This link joins a robot's shoulder joint J2 to its elbow joint J3, 270 mm away along x. Heights are from the flat open side, which a cover closes. J2's drum seats at 85 mm: pilot 106, twelve M4 on 115 mm from 15°. J2's encoder, 96 mm across, hangs in through that pilot down to 39 mm. J3's ring seats at 112 mm: pilot 79, eight M4 on 97 mm from 37.5°. J3's motor, 60 mm square and 96 mm long, stands inside at x = 334 on a plate held by M4 at (199, ±42) and (328, ±48). Two 4 mm dowels at (207, −46) and (336, −46) place that plate, and one clocks each joint's seat on its screw circle, at 30° for J2 and 60° for J3. The cover takes six M4 in this link: at (75, ±60), at (170, ±58) and, 61.5 mm from J2's axis, at 120° and 240°. Cables run lengthwise near the open side, and part at a bulkhead held by M4 at (146, ±28). An M5 screw at (90, −41) earths the link. Peak torque is 178 N m at J2 and 96 N m at J3. About 13 kg hang 216 mm from the open side and twist the link. It sees splash; 150 a year.

The link must be a stiff box with one side open for motor and cables. From solid it would take a block of nearly 19 kg, so it is sand cast in A356 round one core, then machined from both sides and painted with the machined faces masked, all but the flat end over J3's motor, which J3's ring leaves open to splash.

The outside is a wedge with two barrels: one at J2, and a taller one that takes in J3 and its motor. Walls are 4 mm. The barrels' end walls are 6 mm under the screw heads.

The hanging mass makes about 13 × 9.81 × 0.216 = 28 N m of twist, and an open box is weak against that. Two 4 mm ribs therefore cross between the joints. They start 8 mm inside the open face, so that leads pass beneath them.

Posts of 9 mm carry the threads for cover, motor plate and bulkhead. One of 12 mm takes the earth screw, whose terminal must lie on bare metal. The cover's posts are webbed to the wall, so that no thin fin of sand stands behind them.

CAD program (CadQuery, mm):

```python
"""Upper arm."""

import math
import cadquery as cq

UPPER_ARM = 270  # J2 to J3
WALL = 4
STOCK, DRAFT, CAST_FILLET = 3, 1.5, 3  # on castings
ARM_ROWS = [(-STOCK, 0, 69, 318, 62), (10, 0, 68.7, 317, 60), (21, 0, 68.4, 302, 50), (31, 0, 68.2, 245, 44), (44, 0, 67.9, 160, 43),
            (57, 0, 67.6, 73, 51), (65, 0, 67.4, 21, 62), (73, 0, 67.2, 5, 65.7), (88, 0, 66.9, 2, 66.3)]
ARM_POD_ROWS = [(-STOCK, UPPER_ARM, 60, 332, 46), (115, UPPER_ARM, 57, 332, 43)]  # barrel of J3 and its motor
PITCH = {4: 0.7, 5: 0.8}  # ISO 261 coarse
CLEAR = {4: 4.5}  # ISO 273 medium
CENTRE = [(0, 0)]
RETAINED = 0.03
LEAD_IN = 0.5
DOWEL, DOWEL_LONG = 4, 10  # ISO 8734; one clocks each joint's seat, and two place the plate of J3's motor


def polar(radius, *angles, at=(0, 0)):
    return [(at[0] + radius * math.cos(math.radians(a)), at[1] + radius * math.sin(math.radians(a))) for a in angles]


def bolt_circle(pcd, count, start=0, at=(0, 0)):
    return polar(pcd / 2, *(start + 360 * k / count for k in range(count)), at=at)


def grid(xs, ys):
    return [(x, y) for x in xs for y in ys]


def between_bolts(pcd, count, start=0, at=(0, 0)):
    return polar(pcd / 2, start + 180 / count, at=at)


RING_PLATE = 12
END_WALL = 6
J3_SEAT = 124
BARREL_END = {"J2": 85, "J3": J3_SEAT - RING_PLATE}  # where each barrel ends
BARREL_BORE = {"J2": 106, "J3": 79}
BARREL_BOLTS = {"J2": (115, 12, 15), "J3": (97, 8, 37.5)}
ARM_COVER_POSTS = polar(61.5, 120, 240) + grid((75,), (-60, 60)) + grid((170,), (-58, 58))
ARM_PLATE_POSTS = grid((199,), (-42, 42)) + grid((328,), (-48, 48))
PLATE_DOWELS = grid((336, 207), (-46,))  # in the plate, a hole takes the first and a slot the second
ARM_RIB, ARM_RIB_EDGE = 4, 8  # two ribs cross between the cover's posts, against twist; leads pass under their edge
ARM_EARTH = (90, -41)
BULKHEAD_POSTS = grid((146,), (-28, 28))


def link_outline(z, xa, ra, xb, rb):
    """Two circles on the x axis, joined by their tangents."""
    sin = (ra - rb) / (xb - xa)
    cos = math.sqrt(1 - sin * sin)
    a, b = ([(x + r * sin, side * r * cos, z) for side in (1, -1)] for x, r in ((xa, ra), (xb, rb)))
    return cq.Wire.assembleEdges([
        cq.Edge.makeThreePointArc(cq.Vector(*a[0]), cq.Vector(xa - ra, 0, z), cq.Vector(*a[1])),
        cq.Edge.makeLine(cq.Vector(*a[1]), cq.Vector(*b[1])),
        cq.Edge.makeThreePointArc(cq.Vector(*b[1]), cq.Vector(xb + rb, 0, z), cq.Vector(*b[0])),
        cq.Edge.makeLine(cq.Vector(*b[0]), cq.Vector(*a[0])),
    ])


def eased(rows, between):
    """The rows and more between them, on curves that never overshoot."""
    steps = [math.dist(a, b) for a, b in zip(rows, rows[1:])]
    rates = [[(v - u) / h for u, v in zip(a, b)] for a, b, h in zip(rows, rows[1:], steps)]
    slopes = [rates[0], *([2 * p * q / (p + q) if p * q > 0 else 0 for p, q in zip(a, b)] for a, b in zip(rates, rates[1:])), rates[-1]]
    blend = lambda a, b, p, q, t: (1 + 2 * t) * (1 - t) ** 2 * a + t * (1 - t) ** 2 * p + t * t * (3 - 2 * t) * b + t * t * (t - 1) * q
    return [[blend(a, b, h * p, h * q, i / between) for a, b, p, q in zip(rows[k], rows[k + 1], slopes[k], slopes[k + 1])]
            for k, h in enumerate(steps) for i in range(between)] + [rows[-1]]


def skin(rows):
    """A smooth solid through the rows."""
    wires = [link_outline(*row) for row in (eased(rows, 7) if len(rows) > 3 else rows)]
    return cq.Workplane(obj=cq.Solid.makeLoft(wires))


def link_room(rows, wall, lift):
    """The rows of the room inside a link's skin."""
    return [(z + lift, xa, ra - wall, xb, rb - wall) for z, xa, ra, xb, rb in rows]


SLOPE = math.tan(math.radians(DRAFT))


def rods(spots, d, low, high):
    return cq.Workplane("XY", origin=(0, 0, low)).pushPoints(spots).circle(d / 2).extrude(high - low)


def posts(spots, d, low, high):
    """Cast posts that widen from low up to the wall they hang from."""
    cone = cq.Solid.makeCone(d / 2, d / 2 + SLOPE * (high - low), high - low)
    return cq.Workplane("XY", origin=(0, 0, low)).pushPoints(spots).eachpoint(lambda loc: cone.moved(loc), True)


def web(start, end, d, low, high):
    """A cast web with round ends, which widens from low up like the posts."""
    (xa, ya), (xb, yb) = start, end
    length = math.dist(start, end)
    angle = math.degrees(math.atan2(yb - ya, xb - xa))
    top = d + 2 * SLOPE * (high - low)
    return (
        cq.Workplane("XY", origin=((xa + xb) / 2, (ya + yb) / 2, low))
        .slot2D(length + d, d, angle)
        .workplane(offset=high - low)
        .slot2D(length + top, top, angle)
        .loft(ruled=True)
    )


def barrel_room(rows, joint):
    """The room in a link's skin, up to the end wall of its barrel."""
    top = BARREL_END[joint] - END_WALL - 1.5
    above = cq.Workplane("XY", origin=(150, 0, top)).box(800, 400, 100, centered=(True, True, False))
    room = skin(link_room(rows, WALL, -WALL)).cut(above)
    if joint != "J2":
        room = room.faces(">Z").edges().fillet(CAST_FILLET)
    return room


def upper_arm_core():
    low, post = -STOCK - WALL - 1, 9
    room = (
        barrel_room(ARM_ROWS, "J2")
        .cut(posts(ARM_PLATE_POSTS + PLATE_DOWELS + BULKHEAD_POSTS, post, low, 70))
        .cut(posts([ARM_EARTH], 12, low, 70))
    )
    for x, y in ARM_COVER_POSTS:  # webbed to the wall, so that no thin fin of sand stands behind them
        reach = 2 * WALL / math.hypot(min(x, 0), y)
        room = room.cut(web((x, y), (x + reach * min(x, 0), y + reach * y), post, low, 70))
    for start, end in ((ARM_COVER_POSTS[2], ARM_COVER_POSTS[5]), ARM_COVER_POSTS[3:5]):
        room = room.cut(web(start, end, ARM_RIB, ARM_RIB_EDGE, 70))
    room = room.union(barrel_room(ARM_POD_ROWS, "J3"))
    for joint, x in (("J2", 0), ("J3", UPPER_ARM)):
        end = BARREL_END[joint]
        room = room.union(rods([(x, 0)], BARREL_BORE[joint] - 2 * STOCK, end - END_WALL - 3, end + STOCK + 1))
    return room


def barrel_holes(part, joint, x):
    """The end wall of a link's barrel, where a drum or gear ring bolts on."""
    end, spots = BARREL_END[joint], bolt_circle(*BARREL_BOLTS[joint], at=(x, 0))
    r, depth = BARREL_BORE[joint] / 2, END_WALL + 1.6
    pilot = (
        cq.Workplane("XZ", origin=(x, 0, end))
        .polyline([(0, 0), (r + LEAD_IN, 0), (r, -LEAD_IN), (r, -depth), (0, -depth)])
        .close()
        .revolve(360, (0, 0, 0), (0, 1, 0))
    )
    dowel = between_bolts(*BARREL_BOLTS[joint], at=(x, 0))
    return (
        part.cut(pilot)
        .cut(rods(spots, CLEAR[4], end - depth, end))
        .cut(rods(dowel, DOWEL + RETAINED, end - END_WALL - 3, end))
        .cut(rods(spots, 8.5, end - END_WALL - 4, end - END_WALL))  # screw seats
    )


def tapped(part, spots, d, depth):
    """Blind threads from the rim up, with their core holes."""
    return part.cut(rods(spots, d, 0, depth)).cut(rods(spots, d - PITCH[d], 0, depth + 2 * PITCH[d]))


arm = skin(ARM_ROWS).union(skin(ARM_POD_ROWS)).cut(upper_arm_core())

# rim, J2 face and J3 face
arm = (
    arm.cut(rods([(155, 0)], 480, -STOCK - 1, 0))
    .cut(rods(CENTRE, 150, BARREL_END["J2"], BARREL_END["J2"] + STOCK + 1))
    .cut(rods([(290, 0)], 180, BARREL_END["J3"], BARREL_END["J3"] + STOCK + 1))
)

arm = barrel_holes(arm, "J2", 0)
arm = barrel_holes(arm, "J3", UPPER_ARM)

# posts, earth post and plate dowels
arm = tapped(arm, ARM_COVER_POSTS + ARM_PLATE_POSTS + BULKHEAD_POSTS, 4, 8.5)
arm = tapped(arm, [ARM_EARTH], 5, 10)
arm = (
    arm.cut(rods(PLATE_DOWELS, DOWEL + RETAINED, 0, DOWEL_LONG / 2 + 0.5))
    .cut(rods(PLATE_DOWELS, DOWEL - 0.2, 0, DOWEL_LONG / 2 + 1.1))
)

result = arm
```
